This is the rigid body of a round suction pad, and heights are measured from the plane of its sealing lip. The rubber lip ring fits a 184 mm rim from 3 to 18 mm up; its inner bead is 6 mm thick, starts at 8 mm and reaches in to 178 mm diameter. A swivel socket hangs the pad: body 29.9 mm, with a flange 36 mm across from 6 to 9 mm up, pulling upwards with up to 3 kN. A steel cap, 64 mm across and 3 mm thick, closes the socket from below with three M3 screws on a 52 mm circle and an O-ring 38 x 1.5. Two G1/4 fittings with studs up to 9 mm long stand 75 mm from the centre. The pad sees -0.92 bar, water and scale, and weight matters. Yearly need: 960.

The thickness of 15 mm comes from the lip ring's height, and it also gives the G1/4 studs their thread. In aluminium 6061 the disc then weighs about 1.0 kg, against 2.8 in steel.

The blank is a laser-cut disc. Underside, bore and rim groove are turned in one chucking, so lip and socket run true to each other. The groove is 5 mm wide and squeezes the 6 mm bead by a sixth; its floor at 175 mm leaves the bead room inwards.

The socket enters from below, and its flange pulls on a shoulder at 9 mm. That ring has about 260 mm², so 3 kN makes 11 MPa. The O-ring lies in a step 1.15 mm deep, which squeezes it by 23 percent. The M3 holes are blind, so no air leaks through them. The plate is powder coated with the bore, the stepped recess under it and all threads masked: a film of 0.06 to 0.1 mm would keep the M3 screws and the G1/4 studs out, and the 3 mm flange has no room for it between shoulder and cap.

The model, in build123d:

```python
"""Pad plate. Its origin lies in the plane of the lip. The ball's socket goes in from below"""

from math import cos, radians, sin, tan
from build123d import *

G14, G12 = (13.16, 1.337), (20.96, 1.814)  # ISO 228 pipe threads G1/4 and G1/2: diameter, pitch
M3 = (3, 0.5)
M8 = (8, 1.25)
M12 = (12, 1.75)
PLATE_D = 184
PLATE_BOTTOM = 3
PLATE_TOP = 18
PORT_X = 75
RIM_GROOVE_D, RIM_GROOVE_Z, RIM_GROOVE_W = 175, 8, 5
SOCKET_D = 30
SOCKET_FLANGE_D = 36
SOCKET_FLANGE_T = 3
BALL_CAP_D, BALL_CAP_T, BALL_CAP_PCD = 64, 3, 52
CAP_RING, CAP_RING_DEEP = (38, 1.5), 1.15
PZ = (0, 0, 1)
NZ = (0, 0, -1)
SIDES = (-1, 1)


def rounded_corner(before, corner, after, radius):
    """Start, middle and end of the arc that rounds a corner."""
    a, b = (before - corner).normalized(), (after - corner).normalized()
    half = radians(a.get_angle(b)) / 2
    reach = radius / tan(half)
    return corner + a * reach, corner + (a + b).normalized() * (radius / sin(half) - radius), corner + b * reach


def outline(corners, plane=Plane.XY):
    """A sketch through corners (x, y) or (x, y, radius)."""
    points = [Vector(*c[:2]) for c in corners]
    turns = [rounded_corner(points[k - 1], p, points[(k + 1) % len(points)], c[2]) if len(c) > 2 and c[2] else (p, p, p)
             for k, (p, c) in enumerate(zip(points, corners))]
    with BuildSketch(plane) as sketch:
        with BuildLine():
            for k, (start, middle, end) in enumerate(turns):
                if (start - turns[k - 1][2]).length > 1e-6:
                    Line(turns[k - 1][2], start)
                if (end - start).length > 1e-6:
                    ThreePointArc(start, middle, end)
        make_face()
    return sketch.sketch


def hole(at, along, d, depth, **more):
    """A drilled hole; more: sink (countersink diameter) or reamed."""
    return dict(at=at, along=along, d=d, depth=depth, **more)


def tapped(at, along, thread, length, depth=None):
    """A tapped hole; without a depth it goes right through a wall of that length."""
    core = {G14: 11.8, G12: 19, M8: 6.8, M12: 10.2}.get(thread, thread[0] - thread[1])
    return hole(at, along, core, depth or length, thread=thread, length=length, through=depth is None)


def drilled(holes):
    """What the drills, taps and countersinks take out."""
    cuts = []
    for h in holes:
        r, depth = h["d"] / 2, h["depth"]
        side = [(0, -1), (r, -1)]
        if "thread" in h:
            major = h["thread"][0] / 2
            side = [(0, -1), (major, -1)] + ([] if h["through"] else [(major, h["length"]), (r, h["length"])])
            r, depth = (major, depth + 1) if h["through"] else (r, depth)
        if "sink" in h:
            side = [(0, 0), (h["sink"] / 2, 0), (r, h["sink"] / 2 - r)]
        section = outline(side + [(r, depth), (0, depth + 0.6 * r)], Plane.XZ)
        with BuildPart() as cut:
            revolve(section, Axis.Z)
        cuts.append(Plane(h["at"], z_dir=h["along"]) * cut.part)
    return cuts


def polar(radius, count):
    return [(radius * cos(radians(360 * k / count)), radius * sin(radians(360 * k / count))) for k in range(count)]


BALL_CAP_TOP, CAP_RING_D = PLATE_BOTTOM + BALL_CAP_T, CAP_RING[0] + 2 * CAP_RING[1]
SOCKET_SHOULDER = BALL_CAP_TOP + SOCKET_FLANGE_T
PAD_PLATE_HOLES = [*[tapped((side * PORT_X, 0, PLATE_TOP), NZ, G14, PLATE_TOP - PLATE_BOTTOM) for side in SIDES],
                   *[tapped((x, y, BALL_CAP_TOP), PZ, M3, 6.5, 8) for x, y in polar(BALL_CAP_PCD / 2, 3)]]

rim, groove, bore, recess, cap = PLATE_D / 2, RIM_GROOVE_D / 2, SOCKET_D / 2, SOCKET_FLANGE_D / 2 + 0.2, BALL_CAP_D / 2 + 0.2
with BuildPart() as plate:
    revolve(outline([(bore, SOCKET_SHOULDER + 0.5), (bore, PLATE_TOP), (rim, PLATE_TOP), (rim, RIM_GROOVE_Z + RIM_GROOVE_W), (groove, RIM_GROOVE_Z + RIM_GROOVE_W),
                     (groove, RIM_GROOVE_Z), (rim, RIM_GROOVE_Z), (rim, PLATE_BOTTOM + 1), (rim - 1, PLATE_BOTTOM), (cap, PLATE_BOTTOM), (cap, BALL_CAP_TOP),
                     (CAP_RING_D / 2, BALL_CAP_TOP), (CAP_RING_D / 2, BALL_CAP_TOP + CAP_RING_DEEP), (recess, BALL_CAP_TOP + CAP_RING_DEEP),
                     (recess, SOCKET_SHOULDER), (bore + 0.5, SOCKET_SHOULDER)], Plane.XZ), Axis.Z)
    add(drilled(PAD_PLATE_HOLES), mode=Mode.SUBTRACT)

result = plate.part
```
